- Forms the outlet edge of a round fan shroud, where the air turns from flowing along the axis to flowing outward.
- Shroud: sheet cylinder, 612 mm bore, 1.9 mm thick. Its edge ends 20 mm before the outlet plane. Datum: the fan's axis and that plane.
- Four 22 mm posts with M8 threads meet the outlet plane at a radius of 324 mm, at 45, 135, 225 and 315°. They carry the whole shroud, about 10 kg.
- Three pipe brackets bolt on with M8 at the same radius, at 0, 90 and 180°.
- A curved baffle, inner radius 316 mm and 1.9 mm thick, stands on the outlet plane around the bottom.
- M8 washers, 16 mm across, lie behind this part.
- Wet air and chemicals; 500 a year.

Air that turns outward over a sharp edge breaks away, so this ring needs a smooth blend as well as a flat face for bolts. I spin it in one piece from 1.9 mm DC01, a soft steel that flows well. The mandrel is cheap enough for 500 a year, and a press tool of this diameter is not.

The collar matches the shroud's bore and thickness, so the two are butt-welded and dressed flush, with no step in the airflow. Bare DC01 would rust in the wet air and chemicals, so the ring is painted after welding. Within its 20 mm of depth the collar turns outward on a 9 mm radius.

That radius ends at 315 mm. It leaves the baffle's edge at 316 mm on flat metal, and the washers, which begin at 316 mm, clear of the curve. The face runs out to 342 mm, which leaves 13.5 mm of metal beyond the seven 9 mm holes.

CAD program (CadQuery, mm):

```python
"""Outlet flange. z = 0 is the collar's edge, which is welded to the shroud; the outlet plane is at z = 20."""

import math
import cadquery as cq

T2 = 1.9
CLEAR = {3: 3.4, 5: 5.5, 6: 6.6, 8: 9, 10: 11, 12: 13.5, 16: 17.5}
SHROUD_R = 306
FLANGE_R = 342
FLANGE_BOLT_R = 324
BELL_R, BELL_H = 9, 20  # the blend from the flange into the bore, and the depth of its collar
SPACER_ANGLES = (45, 135, 225, 315)
CLIP_ANGLES = (0, 90, 180)


def polar(r, angle, centre=(0, 0)):
    return (centre[0] + r * math.cos(math.radians(angle)), centre[1] + r * math.sin(math.radians(angle)))


angles = SPACER_ANGLES + CLIP_ANGLES

ring = (
    cq.Workplane("XZ")
    .moveTo(SHROUD_R, 0)
    .lineTo(SHROUD_R, BELL_H - BELL_R)
    .tangentArcPoint((SHROUD_R + BELL_R, BELL_H), relative=False)
    .lineTo(FLANGE_R, BELL_H)
    .lineTo(FLANGE_R, BELL_H - T2)
    .lineTo(SHROUD_R + BELL_R, BELL_H - T2)
    .tangentArcPoint((SHROUD_R + T2, BELL_H - BELL_R), relative=False)
    .lineTo(SHROUD_R + T2, 0)
    .close()
    .revolve(360, (0, 0), (0, 1))
)

holes = (
    cq.Workplane("XY")
    .pushPoints([polar(FLANGE_BOLT_R, a) for a in angles])
    .circle(CLEAR[8] / 2)
    .extrude(BELL_H)
)

result = ring.cut(holes)
```
